- What it does: stands out from an upright of the machine frame and carries one end of a long frame for cable trays. Four per machine, 48 a year.
- Datum: the upright's outer face, 80 mm wide.
- Two square tubes, 40 × 40 mm, lie across the top of the arm, with their middles 180 and 420 mm out. They are welded on.
- Steady load: about 300 N from each tube, with trays, chains and cables.
- Worst case: a fitter steps on the outer tube right beside the arm, another 1,000 N.
- The tray should not sag visibly, because energy chains roll in it.
- Dry hall; painted with the frame.

The fitter's foot sets the size. With 1,300 N at 420 mm and 300 N at 180 mm, the root carries 600 N·m. Rectangular tube 60 × 40 × 4 mm, lying flat, has a section modulus of about 8.5 cm³, so it sees 71 MPa and the outer tube sinks by about 1 mm. On edge it would be stiffer, but flat it gives the two tray tubes a 60 mm wide seat and still leaves 10 mm of the upright on each side for the weld: 1 mm of flat, then its 9 mm corner radius, which falls away by only 0.5 mm under a 4 mm fillet.

The arm is 440 mm long, so it ends flush with the outer tray tube and nothing sticks out to catch a leg. It is S235, like the frame it is welded to, and sawn square at both ends. The outer end stays open, so it needs no vent for welding. There are no holes: everything on it is welded.

CAD program (OpenSCAD, mm):

```openscad
// Tray arm, along x about its middle, with z up. The upright's face is at one end, 220 from the origin; the ends are alike.

$fn = 96;

EDGE_BREAK = 0.25;  // on cut edges; long tubes, profiles and folded sheets are too large for tumbler and mill, and are brushed to it by hand
ARM_TUBE = [60, 40, 4];
TUBE_CORNER = 1.5;  // corner radius in walls
TRAY_ARM_L = 440;
eps = 0.01;

section = ARM_TUBE;
length = TRAY_ARM_L;

w = section[0];
h = section[1];
wall = section[2];

// Hull of the child set at the four corner centres of a w by h section
module rounded(w, h, r) {
    hull()
        for (x = [-1, 1], y = [-1, 1])
            translate([x * (w / 2 - r), y * (h / 2 - r), 0])
                children();
}

module outside() {
    r = TUBE_CORNER * wall;
    rounded(w, h, r) {
        union() {
            cylinder(r = r, h = length - 2 * EDGE_BREAK, center = true);
            cylinder(r = r - EDGE_BREAK, h = length, center = true);
        }
    }
}

module bore() {
    r = (TUBE_CORNER - 1) * wall;
    inner_w = w - 2 * wall;
    inner_h = h - 2 * wall;
    flare = EDGE_BREAK + eps;

    rounded(inner_w, inner_h, r)
        cylinder(r = r, h = length + 2 * eps, center = true);

    // The cut edges at both ends
    for (end = [0, 1])
        mirror([0, 0, end])
            translate([0, 0, length / 2 - EDGE_BREAK])
                rounded(inner_w, inner_h, r)
                    cylinder(r1 = r, r2 = r + flare, h = flare);
}

rotate([90, 0, 90])
    difference() {
        outside();
        bore();
    }
```
